Please design the cap that keeps a motor coil off the front end of its iron tooth. Radii are from the motor's axis, heights from the iron's end face. The tooth covers 30° between radii 11.85 and 18 mm. Its wound neck is 3 mm wide from 12.5 to 15.8 mm, and a 1 mm hole lies at 16.9 mm. Film liners 0.125 mm thick stand 1.6 mm past the iron on both sides of the neck. The 0.224 mm wire is wound tight over the cap and builds up 1.5 mm at the neck's inner end and 2.3 mm at its outer end. All is later potted, inside a housing 35.3 mm across up to 2.8 mm high and about 33.8 mm across above that, with 7.6 mm of height. The winding is class F. Yearly need: 240,000.

The wire needs a smooth bridge over sharp iron, with a wall on each side to stop turns slipping off. A moulding in glass-filled PBT gives all three in one piece and stays stiff under the tight wire.

The bridge is a bar as wide as the neck and 1.9 mm high, with 0.3 mm edge radii for the wire. The liners lie along its flanks and square the cap. The inner guard is 3.8 mm high and the outer wall 4.4 mm, above the coil's 3.4 and 4.2 mm.

Above the bar the outer wall steps in to a radius of 16.6 mm and a width of 4.4 mm, so it enters the narrower part of the housing with resin round it. A 0.9 mm peg, 1.2 mm long, drops into the tooth's hole. The gate is on the peg's tip, where its mark lies free in the hole and cannot lift the cap.

CAD program (CadQuery, mm):

```python
"""End insulator. The front cap; its wall steps in to enter the housing's well."""

from math import cos, radians, sin, tan
import cadquery as cq

SIDE = 40
HALF = SIDE / 2
TEETH = 12
HALF_PITCH = 180 / TEETH
STATOR_BORE = 23.7
TOOTH_W = 3
SLOT_SHOULDER, SLOT_BACK = 12.5, 15.8  # along a tooth, from the axis
PEG_CIRCLE = 33.8
PEG_D = 0.9
PEG_L = 1.2
INSULATOR_D, INSULATOR_H, INSULATOR_BAR_H, INSULATOR_BAR_R = 34.8, 4.4, 1.9, 0.3
INSULATOR_TIP_GAP, INSULATOR_YOKE_GAP = 0.2, 0.45  # from the slot's centre line
INSULATOR_GUARD_H, INSULATOR_FRONT_D, INSULATOR_FRONT_W = 3.8, 33.2, 4.4


def slope(angle):
    return tan(radians(angle))


def polar(r, angle):
    return r * cos(radians(angle)), r * sin(radians(angle))


def beside_slot(radial, gap):
    """A point given from a slot's centre line, in the frame of the tooth on +X."""
    c, s = polar(1, HALF_PITCH)
    return radial * c + gap * s, radial * s - gap * c


def short_of_slot(along, gap):
    """The point at that distance along the tooth which lies gap short of the slot's centre line."""
    return along, along * slope(HALF_PITCH) - gap / cos(radians(HALF_PITCH))


def flipped(corners):
    return [(x, -y) for x, y in corners]


def tooth_side(outside, tip_gap, yoke_gap):
    """One side of a tooth, from the end of the bore's arc to the end of the rim's."""
    def arc(radius, angle, gap):
        rest = radians(HALF_PITCH - angle)
        return polar(radius, angle), beside_slot((radius - gap * sin(rest)) / cos(rest), gap)

    (bore, tip), (rim, corner) = arc(STATOR_BORE / 2, 9, tip_gap), arc(outside / 2, 13, yoke_gap)
    return [bore, tip, short_of_slot(SLOT_SHOULDER, tip_gap), (SLOT_SHOULDER, TOOTH_W / 2), (SLOT_BACK, TOOTH_W / 2),
            short_of_slot(SLOT_BACK, yoke_gap), corner, rim]


def make_tooth_cap():
    """Covers a tooth's end: a bar for the end turns between a guard and a wall. A peg locates it, and the liners along the bar's flanks square it."""
    side = tooth_side(INSULATOR_D, INSULATOR_TIP_GAP, INSULATOR_YOKE_GAP)
    other_side = flipped(side)
    cap = (
        cq.Workplane("XY")
        .polyline(other_side)
        .threePointArc((INSULATOR_D / 2, 0), side[-1])
        .polyline(side[-2::-1], includeCurrent=True)
        .threePointArc((STATOR_BORE / 2, 0), other_side[0])
        .close()
        .extrude(INSULATOR_H)
    )
    shoulder = cq.Workplane("YZ", origin=(SLOT_SHOULDER, 0, 0))
    bar = (
        shoulder.rect(TOOTH_W, 2 * INSULATOR_BAR_H)
        .extrude(SLOT_BACK - SLOT_SHOULDER)
        .edges("|X")
        .fillet(INSULATOR_BAR_R)
    )
    winding = (
        cq.Workplane("YZ", origin=(SLOT_SHOULDER, 0, 0))
        .rect(HALF, HALF)
        .extrude(SLOT_BACK - SLOT_SHOULDER)
        .cut(bar)
    )
    above_guard = (
        cq.Workplane("XY", origin=(0, 0, INSULATOR_GUARD_H))
        .circle(SLOT_SHOULDER + 1)
        .extrude(INSULATOR_H)
    )
    peg = (
        cq.Workplane("XY", origin=(PEG_CIRCLE / 2, 0, 0))
        .circle(PEG_D / 2)
        .extrude(-PEG_L)
        .faces("<Z")
        .edges()
        .chamfer(0.15)
    )
    return cap.cut(winding).cut(above_guard).union(peg)


def above_bar():
    return cq.Workplane("XY", origin=(0, 0, INSULATOR_BAR_H))


kept = (
    above_bar()
    .circle(INSULATOR_FRONT_D / 2)
    .extrude(INSULATOR_H)
    .intersect(above_bar().rect(SIDE, INSULATOR_FRONT_W).extrude(INSULATOR_H))
    .union(above_bar().circle(SLOT_SHOULDER + 1).extrude(INSULATOR_H))
)
insulator = make_tooth_cap().cut(above_bar().circle(HALF).extrude(INSULATOR_H).cut(kept))

result = insulator
```
